This is the lowest casing of a coolant pump that hangs in a tank. Heights are from the plane on which the pump stands.

- Carry the casing above: its foot is 82.2 mm across and 5 mm high, and its 84 mm shoulder rests at 50 mm.
- Two ties, 22 mm wide, hook under the cup on opposite sides and pull up with 850 N each. Their 1.2 mm thick lips stand up 33.6 to 34.8 mm from the axis, to a height of 5 mm.
- Carry a suction tube, 61.5 mm across at its foot, with its lower end at 4.6 mm.
- Hold a removable strainer, 62 x 0.6 mm, from below. It has two 6 mm tabs, 35° each side of the front, reaching 29 mm from the axis, and one 2.9 mm tapping screw 24 mm behind the axis.
- The room round the suction tube must fill and drain with the tank.
- Water-based coolant, 0 to 80 °C; 10,000 a year.

The cup takes the pull of both ties and is the seat for casing, tube and strainer. I draw it from 1.5 mm stainless 304, 84 mm across.

A 1.5 mm wall leaves a bore of 81 mm, too small for the casing's foot. The rim is therefore bored to 82.4 mm, 5.5 mm deep. The 0.8 mm left there carries 1,700 / 209 = 8 MPa.

The bottom edge has a 6 mm radius, round which the ties' hooks can lie. Two slots, 22.6 mm wide, take their lips, so a hook cannot slide outward off the round edge. They also drain the room round the tube. Two 2.5 mm holes at 40 mm height vent it.

The middle of the floor is raised 1.4 mm, so the strainer lies above the foot's underside. Its opening is 58 mm, which leaves a ledge for the tube. Two seats project inward for the strainer's tabs, and an ear with a 2.4 mm hole takes its screw.

The model, in build123d:

```python
"""Inlet cup."""

from math import atan2, cos, degrees, radians, sin
from build123d import *

STACK_D = 84
SHELL_T = 0.8
FOOT_H = 5
INLET_H, VENT_D, VENT_Z, VENT_ANGLE = 50, 2.5, 40, 26
INLET_T, INLET_R, INLET_Z, RECESS_D, LEDGE_D, LEDGE_Z = 1.5, 6, 1.7, 66.5, 63.5, 3.1  # the foot lies on the straps' hooks
OPENING_D, EAR_D, TAB_SEAT = 58, 14, 27.5  # the ledge's opening, with an ear for the strainer's screw and a seat for each tab
STRAINER_SCREW_Y = 24
TAB_W = 6
TAB_SLIT = 1.2
TAB_ANGLE = 35
STRAP_W = 22
HOOK_SLOT = (33.1, 35.05)


def polar(r, angle):
    return r * cos(radians(angle)), r * sin(radians(angle))


def outline(points, plane=Plane.XZ):
    """A face through the points; a third number rounds that corner."""
    shape = Face(Wire.make_polygon([p[:2] for p in points]))
    for x, y, r in (p for p in points if len(p) == 3):
        shape = shape.fillet_2d(r, [shape.vertices().sort_by_distance((x, y, 0))[0]])
    return plane * (shape if shape.normal_at().Z > 0 else -shape)


def turn_at(a, b, c):
    """Degrees by which the line a, b, c turns left at b."""
    return (degrees(atan2(c[1] - b[1], c[0] - b[0]) - atan2(b[1] - a[1], b[0] - a[0])) + 180) % 360 - 180


def beside(line, t):
    """The other face of a sheet, t to the left of the line."""
    other = []
    for k, p in enumerate(line):
        a, b = (line[k - 1], p) if k else line[:2]
        turn = turn_at(a, p, line[k + 1]) if 0 < k < len(line) - 1 else 0
        dx, dy = polar(t / cos(radians(turn / 2)), degrees(atan2(b[1] - a[1], b[0] - a[0])) + 90 + turn / 2)
        other.append((p[0] + dx, p[1] + dy, *(r - t if turn > 0 else r + t for r in p[2:])))
    return other


def sheet(line, t, plane=Plane.XZ):
    return outline(line + beside(line, t)[::-1], plane)


R = STACK_D / 2
INLET_LINE = [(0, LEDGE_Z), (LEDGE_D / 2, LEDGE_Z, INLET_T), (RECESS_D / 2, INLET_Z, 2 * INLET_T), (R, INLET_Z, INLET_R), (R, INLET_H)]
TAB_WAYS = (-90 - TAB_ANGLE, -90 + TAB_ANGLE)
VENT_WAYS = (-90 - VENT_ANGLE, -90 + VENT_ANGLE)


def inlet_openings():
    with BuildSketch() as openings:
        Circle(HOOK_SLOT[1])  # slots for the straps' lips
        Circle(HOOK_SLOT[0], mode=Mode.SUBTRACT)
        Rectangle(STACK_D, STRAP_W + 0.6, mode=Mode.INTERSECT)
        Circle(OPENING_D / 2)
        with Locations(*[Rot(Z=a) * Pos(TAB_SEAT, 0) for a in TAB_WAYS]):
            Rectangle(3, TAB_W + 2 * TAB_SLIT, align=(Align.MIN, Align.CENTER), mode=Mode.SUBTRACT)
        with Locations((0, STRAINER_SCREW_Y + 2)):
            Circle(EAR_D / 2, mode=Mode.SUBTRACT)
        with Locations((0, STRAINER_SCREW_Y)):
            Circle(2.4 / 2)
    return openings.sketch


with BuildPart() as inlet:
    revolve(sheet(INLET_LINE, INLET_T))
    extrude(inlet_openings(), LEDGE_Z + INLET_T, dir=(0, 0, 1), mode=Mode.SUBTRACT)
    with Locations((0, 0, INLET_H)):  # socket for the lowest chamber's foot
        Hole(R - SHELL_T, FOOT_H + 0.5)
    with Locations(*[Plane((*polar(R, a), VENT_Z), z_dir=(*polar(1, a), 0)) for a in VENT_WAYS]):
        Hole(VENT_D / 2, 3)

result = inlet.part
```
